Ten straight members a year are needed for the long sides of a manipulator's hexagonal end frames. Each ties two corner pieces together; one in five also stands on the table.

Positions are from the middle of the outer edge:
- Corner pieces, 18 mm thick, offer a flat lap face 14 mm in from that edge, between 190 and 254 mm each side. Behind 190 mm they reach no further.
- Each lap has an M6 thread at 232, and two 5 mm dowels standing 7 mm out at 202 and 243, all at mid-thickness.
- The lap's inside corner has a 6.5 mm radius; its other end, at 190 mm, is rounded to 7 mm.
- Where the member stands on the table, a foot 20 mm across with a 10.8 mm pilot, 6 long, and an M6 stud enters at 232.
- Load: 230 N at mid-length when the machine is lifted.
- No screw head may stand out.
- The machine runs on 200 V, and its frame is earthed from piece to piece through the screws: the corner pieces' threads are bare metal, and the seats of screws and feet must be too.

This is a tie that must also hold the frame's angles. It is milled from 6061 plate, 18 mm thick and 32 wide, and anodised. The counterbores' floors are masked from the anodising, and so is the outer edge for 10 mm round each bore's centre where a foot bears; a coated seat would break the frame's path to earth.

Each end is stepped to 14 mm to lie on the corner's lap. The length is 507.9 mm, 0.1 less than the space, so the lap faces decide the fit. The end's inner corner is rounded to 7 mm and clears the mating 6.5 mm radius.

An M6 screw clamps each lap. Two blind 5.02 mm holes, 8 deep, slip over the dowels and stop the lap turning. The 11 mm counterbore, 6.5 deep, hides the screw head and also takes the foot's pilot.

With clamped ends, 230 N gives about 230 × 460 / 8 = 13 N m. Even if the counterbore ran right through the 14 mm step, the stress would be 13,200 / 229 = 58 MPa, far below yield.

The model, in CadQuery:

```python
"""Bar."""

import cadquery as cq

BOTH = (1, -1)
LEAD_IN = 0.4
DOWEL_PLAY = 0.02  # a dowel is pressed into one bore; its other hole is so much over its size
DOWEL_D, DOWEL_L = 5, 14  # ISO 2338; every dowel lies in blind holes or out of sight
SCREW_HOLE, SCREW_SINK_D, SCREW_SINK = 6.6, 11, 6.5  # M6

LONG_SIDE = 540
FRAME_T = 18
BAR_W = 32
LAP_FROM, LAP_TO, LAP_SCREW, LAP_T = 16, 80, 38, 14  # the stepped lap of bar and corner piece: its ends and screw from the hexagon's corner, 270 from the middle, and its depth from the outer edge
LAP_R, LAP_DOWELS = 6.5, (27, 68)  # two dowels keep each lap from turning on its screw
BAR_L = LONG_SIDE - 2 * LAP_FROM - 0.1
BAR_DOWEL_HOLES = [(s * (LONG_SIDE / 2 - along), FRAME_T / 2) for s in BOTH for along in LAP_DOWELS]
BAR_HOLES = [(FRAME_T / 2, s * (LONG_SIDE / 2 - LAP_SCREW)) for s in BOTH]


def make_bar():
    end = BAR_L / 2
    end_r = LAP_R + 0.5
    step = LONG_SIDE / 2 - LAP_TO - 0.1
    dowel_hole = DOWEL_D + DOWEL_PLAY
    bar = (
        cq.Workplane("XY")
        .moveTo(end, 0)
        .lineTo(end, -LAP_T + end_r)
        .tangentArcPoint((end - end_r, -LAP_T), relative=False)
        .lineTo(step + LAP_R, -LAP_T)
        .tangentArcPoint((step, -LAP_T - LAP_R), relative=False)
        .lineTo(step, -BAR_W)
        .lineTo(-step, -BAR_W)
        .lineTo(-step, -LAP_T - LAP_R)
        .tangentArcPoint((-step - LAP_R, -LAP_T), relative=False)
        .lineTo(-end + end_r, -LAP_T)
        .tangentArcPoint((-end, -LAP_T + end_r), relative=False)
        .lineTo(-end, 0)
        .close()
        .extrude(FRAME_T)
    )
    bar = (
        bar.copyWorkplane(cq.Workplane("ZX"))
        .pushPoints(BAR_HOLES)
        .cboreHole(SCREW_HOLE, SCREW_SINK_D, SCREW_SINK)
    )
    return (
        bar.copyWorkplane(cq.Workplane("XZ", origin=(0, -LAP_T, 0)))
        .pushPoints(BAR_DOWEL_HOLES)
        .cskHole(dowel_hole, dowel_hole + 2 * LEAD_IN, 90, depth=DOWEL_L / 2 + 1)
    )


result = make_bar()
```
